The left shoulder of our toy robot is a hollow pod made of a front and a rear shell, which meet at y 0. A cap should sit over its top, hide the seam and partly cover a screw well. It must prise off for service, without screws of its own, yet stay on in play.

Measure x outward from the robot's middle, y forward, z from the floor. The pod runs from about x 56 to 97. It is 56 mm front to back at z 277 and 50 at z 284, and closes to a rounded ridge along y 0 at z 303. The rear shell has one upright 3.2 mm hole at x 80, y -5, where the pod's surface is near z 302 and its wall is 2 mm thick. A moulding mark up to 4 mm across and 0.6 high may stand on the ridge at x 77.3. The screw well, in the rear shell, is about 5 mm across and centred at x 94.3, z 286.5.

The cap should look like silver metal. We need 60,000 a year.

The cap is a saddle over a curved ridge, so it is injection moulded in ABS and then sprayed silver.

It follows the pod with 0.3 mm of room and has a wall of 2.1 mm. It spans x 66 to 93, far enough to overlap the screw well, and its sides reach down to z 278 front and rear with rounded lower corners. Wrapping both sides of the ridge stops it from turning, so one peg is enough.

That peg is six-sided. Its corners measure 3.52 mm across halfway down the 3.2 mm hole, so they crush as it is pushed home. The tip is slimmer and enters freely. A peg of this kind holds without cement and can be prised out.

Inside, a shallow round relief clears the moulding mark on the ridge; without it the cap would rock.

CAD program (CadQuery, mm):

```python
"""Left shoulder cap. Here +x is the robot's right: the cap is drawn as the right one, then mirrored, and so stands at x -66 to -93."""

import math
import cadquery as cq

SKIN_DRAFT = 1.5
PEG_CRUSH = 0.16
POD = [(227, 57.5, 76, -17, 17, 2.6), (245, 56.3, 80.2, -25, 25, 3), (264, 56, 91.2, -30.5, 30.5, 3.1), (277, 56, 97, -28, 28, 2.8),
    (284, 56, 98.7, -25, 25, 2.6), (303, 56.2, 97.8, -21.3, 21.3, 2.4)]
POD_ENDS = dict(start=(11, "dome"), end=(13.5, "ridge"), count=22)
CAP_X, CAP_Z, CAP_R = (66, 93), 278, 12.5
CAP_T, CAP_PEG, CAP_PEG_Z, CAP_HOLE_D = 2.4, (80, -5), 301.1, 3.2
POD_GATE_X, GATE_ROOM = 77.3, (4.6, 0.9)  # the pod's shells are gated on its ridge, which leaves a mark; the cap is relieved over it, so wide and so high


def arch(s, lo, hi, high, power, slope):
    """Half a section, from its base out to the given height, leaning in by the draft."""
    middle, half = (lo + hi) / 2, (hi - lo) / 2
    lean = min(slope * abs(high), 0.6 * half)
    turns = [k * math.pi / 200 for k in range(201)]
    rise = [math.sin(t) ** (2 / power) if 0 < k < 200 else 0 for k, t in enumerate(turns)]
    fine = [cq.Vector(middle + (half - lean * r) * math.copysign(abs(math.cos(t)) ** (2 / power), math.cos(t)), high * r, s)
        for t, r in zip(turns, rise)]
    run = [0]
    for a, b in zip(fine, fine[1:]):
        run.append(run[-1] + (b - a).Length)
    points = [fine[0]]
    for k in range(1, 12):
        d = run[-1] * k / 12
        i = max(j for j, length in enumerate(run) if length <= d)
        points.append(fine[i] + (fine[i + 1] - fine[i]) * ((d - run[i]) / (run[i + 1] - run[i])))
    points.append(fine[-1])
    ways = [cq.Vector(-lean, way * high, 0).normalized() * (run[-1] / 12) for way in (1, -1)]
    return cq.Edge.makeSpline(points, tangents=ways, parameters=list(range(13)), scale=False)


def closed_end(row, depth, how):
    """Rows that close an end over a depth: as a "dome" or a "ridge" along the seam."""
    s, lo, hi, under, over, n = row
    middle, rows = (lo + hi) / 2, []
    for f in (0.15, 0.3, 0.45, 0.6, 0.75, 0.87, 0.95, 0.99, 1):
        drop = 1 - math.sqrt(1 - f * f)
        wide, high = {"dome": (f, f), "ridge": (f, drop**0.5)}[how]
        rows.append((s + depth * drop, middle + (lo - middle) * wide, middle + (hi - middle) * wide, under * high, over * high, n))
    return rows


def even(rows, count):
    """Rows at even steps, on curves that pass through the given ones and never overshoot them."""
    steps = [math.hypot(b[0] - a[0], max(abs(v - u) for u, v in zip(a[1:5], b[1:5]))) for a, b in zip(rows, rows[1:])]
    rates = [[(v - u) / h for u, v in zip(a, b)] for a, b, h in zip(rows, rows[1:], steps)]
    slopes = [rates[0], *([2 * p * q / (p + q) if p * q > 0 else 0 for p, q in zip(a, b)] for a, b in zip(rates, rates[1:])), rates[-1]]
    out = []
    for i in range(count):
        s, k = i * sum(steps) / (count - 1), 0
        while k < len(steps) - 1 and s > steps[k]:
            s, k = s - steps[k], k + 1
        t, h = s / steps[k], steps[k]
        out.append([(1 + 2 * t) * (1 - t) ** 2 * a + t * (1 - t) ** 2 * h * p + t * t * (3 - 2 * t) * b + t * t * (t - 1) * h * q
            for a, b, p, q in zip(rows[k], rows[k + 1], slopes[k], slopes[k + 1])])
    return out


def skin(rows, wall, start, end, count):
    """A smooth solid through rows, a wall inside them. start, end: (depth, how) closes that end."""
    near = lambda rows, k: (rows[max(k - 1, 0)], rows[min(k + 1, len(rows) - 1)])
    slope = lambda a, b, i: (b[i] - a[i]) / (b[0] - a[0])
    rows = [(r[0], *(r[i] + wall * math.hypot(1, slope(*near(rows, k), i)) * (1 if i % 2 else -1) for i in range(1, 5)), r[5])
        for k, r in enumerate(rows)]
    for way, (depth, how) in ((1, start), (-1, end)):
        first, *rest = rows[::way]
        depth = max(depth - wall, 1)
        rows = (closed_end((first[0] + way * wall, *first[1:]), way * depth, how) + rest)[::way]
    rows, wires = even(rows, count), []
    for k, (s, lo, hi, under, over, n) in enumerate(rows):
        lean = math.tan(math.radians(SKIN_DRAFT)) * min(math.hypot(1, max(abs(slope(*near(rows, k), i)) for i in (1, 2))), 4)
        wires.append(cq.Wire.assembleEdges([arch(s, lo, hi, top, n, lean) for top in (over, under)]))
    return cq.Solid.makeLoft(wires)


def pod_skin(wall):
    return cq.Workplane(obj=skin(POD, wall, **POD_ENDS))


def make_right_shoulder_cap():
    x0, x1 = CAP_X
    middle, wide = (x0 + x1) / 2, x1 - x0

    # the cap's outline: drafted sides and a rounded lower edge
    inset = 62 * math.tan(math.radians(1.5))
    sides = (
        cq.Workplane("XY", origin=(middle, 0, CAP_Z - 3))
        .rect(wide + 0.6, 80)
        .workplane(offset=62)
        .rect(wide + 0.6 - 2 * inset, 80 - 2 * inset)
        .loft(ruled=True)
    )
    rounded = (
        cq.Workplane("XY", origin=(middle, 0, CAP_Z))
        .box(wide + 0.8, 100, 320 - CAP_Z, centered=(True, True, False))
        .edges("|Y and <Z")
        .fillet(CAP_R + 0.5)
    )
    form = pod_skin(-CAP_T).intersect(sides.intersect(rounded), clean=False)

    # room over the gate's mark
    gate_z, gate_h = POD[-1][0] - 1, 1 + GATE_ROOM[1]
    gate = cq.Solid.makeCone(
        GATE_ROOM[0] / 2,
        GATE_ROOM[0] / 2 - gate_h * math.tan(math.radians(5)),
        gate_h,
        cq.Vector(POD_GATE_X, 0, gate_z),
        cq.Vector(0, 0, 1),
    )

    # a six-sided peg whose corners crush in a round hole; its tip enters freely
    peg_d = CAP_HOLE_D + 2 * PEG_CRUSH
    widen = 2 * math.tan(math.radians(3)) / math.cos(math.radians(30))
    peg = (
        cq.Workplane("XY", origin=(*CAP_PEG, CAP_PEG_Z - 3))
        .transformed(rotate=(0, 0, 15))
        .polygon(6, peg_d - 3 * widen)
        .workplane(offset=17)
        .polygon(6, peg_d + 14 * widen)
        .loft(ruled=True)
    )

    hollow = pod_skin(-0.3).union(cq.Workplane(obj=gate), clean=False).cut(peg, clean=False)
    return form.cut(hollow, clean=False)


result = make_right_shoulder_cap().mirror("YZ")
```
